This lever carries a breaker's handle and stretches the two springs that snap the contacts over. Positions are (ahead, out) in mm from its pivot; "out" runs along the handle.

- Pivot: 5 mm studs, 2.2 mm long, on side plates 34 mm apart. A toggle 29 mm wide swings between them across the axis.
- Springs: 1.9 mm wire hooks at (4.2, 37.2), 8.6 mm either side of the middle, up to 200 N each.
- Handle: seats at 38.2 out, with jaws 14.1 mm apart centred 4.2 ahead.
- Reset pin: 4 mm, at (-10.5, 32.5), 117 N at each end.
- Stops: a 4 mm pin at (13.2, 15) when ON, 610 N; 5 mm studs at (-12.0, 13.6) at the end of the OFF stroke.
- Obstacle when ON: a 5 mm spacer at (12.8, 27.4).
- Reset finger: pushed at (-14.7, 29).
- Swing 30°, 8,000 operations, greased.
- 60,000 a year.

The toggle needs the space between the pivots, so the lever is a U that straddles it. It is stamped and bent from 2 mm sheet in a progressive die. The legs are 29.6 mm apart inside and 33.6 mm outside, which clears both toggle and side plates.

- **Bridge:** 14 mm long, to fit the handle's jaws. Each spring hooks through two 2.9 mm holes, which leave 8.2 mm of width. There it bends at 200 x 7.2 / 5.47 = 263 MPa, so I chose S355 over soft deep-drawing sheet.
- **Front edge:** it meets the ON stop 11.2 mm ahead of the pivot, then narrows to 9.2 mm. A straight edge would hit the spacer, whose near side is 10.3 mm ahead.
- **Rear ears:** these hold the reset pin. A notch parts each ear from the bridge and runs below the start of the bend, so the ear stays flat.
- **Rear edge:** it meets the OFF studs and reset finger.

The model, in FreeCAD:

```python
"""Lever."""

from math import sin, tan

import FreeCAD as App
import Part
from FreeCAD import Vector

SIDES = (-1, 1)
CORNERS = [(i, j) for i in SIDES for j in SIDES]
PIN_D = 4
STUD_D = 5
PLAY = 0.1
LEVER_T = 2
SPRING_X = 8.6
LEVER_X = 14.8
BRIDGE_R, BRIDGE_Y, BRIDGE_W, RESET_PIN, EAR_R = 36.2, 4.2, 14, (-10.5, 32.5), 4.2
HEEL = (RESET_PIN[0] - EAR_R, 21), (-6, 10)  # the lever's edge that meets the stop studs
BREAST = (11.2, 15)  # and the place on it that meets the stop pin


def outline(*corners):
    """A polygon of (x, y) or (x, y, radius)."""
    points = [Vector(c[0], c[1], 0) for c in corners]
    bends = []
    for i, corner in enumerate(corners):
        point = points[i]
        if len(corner) == 2:
            bends.append((point, None, point))
            continue
        radius = corner[2]
        back = (points[i - 1] - point).normalize()
        ahead = (points[(i + 1) % len(points)] - point).normalize()
        half = back.getAngle(ahead) / 2
        middle = point + (back + ahead).normalize() * (radius / sin(half) - radius)
        bends.append((point + back * (radius / tan(half)), middle, point + ahead * (radius / tan(half))))

    edges = []
    for before, (start, middle, end) in zip(bends[-1:] + bends[:-1], bends):
        edges.append(Part.LineSegment(before[2], start).toShape())
        if middle is not None:
            edges.append(Part.Arc(start, middle, end).toShape())
    return Part.Face(Part.Wire(edges))


top = BRIDGE_R + 4
rear, front, ear_z = BRIDGE_Y - BRIDGE_W / 2, BRIDGE_Y + BRIDGE_W / 2, RESET_PIN[1] + EAR_R

# The bent strip, drawn in XZ
inside, outside = LEVER_X, LEVER_X + LEVER_T
strip = outline((-outside, -7), (-outside, BRIDGE_R + LEVER_T, 2 * LEVER_T), (outside, BRIDGE_R + LEVER_T, 2 * LEVER_T), (outside, -7),
                (inside, -7), (inside, BRIDGE_R, LEVER_T), (-inside, BRIDGE_R, LEVER_T), (-inside, -7))
strip.Placement = App.Placement(Vector(0, 20, 0), App.Rotation(Vector(1, 0, 0), 90))
lever = strip.extrude(Vector(0, rear - 20, 0))

# Flat cheeks behind the bridge
cheeks = [Part.makeBox(LEVER_T, rear + 20, top + 7, Vector(x, -20, -7)) for x in (-outside, inside)]
lever = lever.multiFuse(cheeks).removeSplitter()

# The side view, drawn in YZ
leg = outline((-6, -6, 5), (6, -6, 5), (BREAST[0], BREAST[1] - 3, 4), (BREAST[0], BREAST[1] + 3, 4), (9, 27, 4), (front, 33, 2), (front, top), (rear, top),
              (rear, 33, 1), (rear - 3, 33, 1), (rear - 4, ear_z, 2), (HEEL[0][0], ear_z, 4), (*HEEL[0], 3), (*HEEL[1], 5))
leg.Placement = App.Placement(Vector(-20, 0, 0), App.Rotation(Vector(1, 1, 1), 120))
lever = lever.common(leg.extrude(Vector(40, 0, 0)))

holes = [
    Part.makeCylinder((STUD_D + PLAY) / 2, 40, Vector(-20, 0, 0), Vector(1, 0, 0)),
    Part.makeCylinder(PIN_D / 2, 40, Vector(-20, *RESET_PIN), Vector(1, 0, 0)),
]
# eyes for the spring hooks
holes += [Part.makeCylinder(2.9 / 2, top, Vector(i * SPRING_X, BRIDGE_Y + j * 3.4, 0)) for i, j in CORNERS]
for hole in holes:
    lever = lever.cut(hole)

result = lever.removeSplitter()
Part.show(result)
```
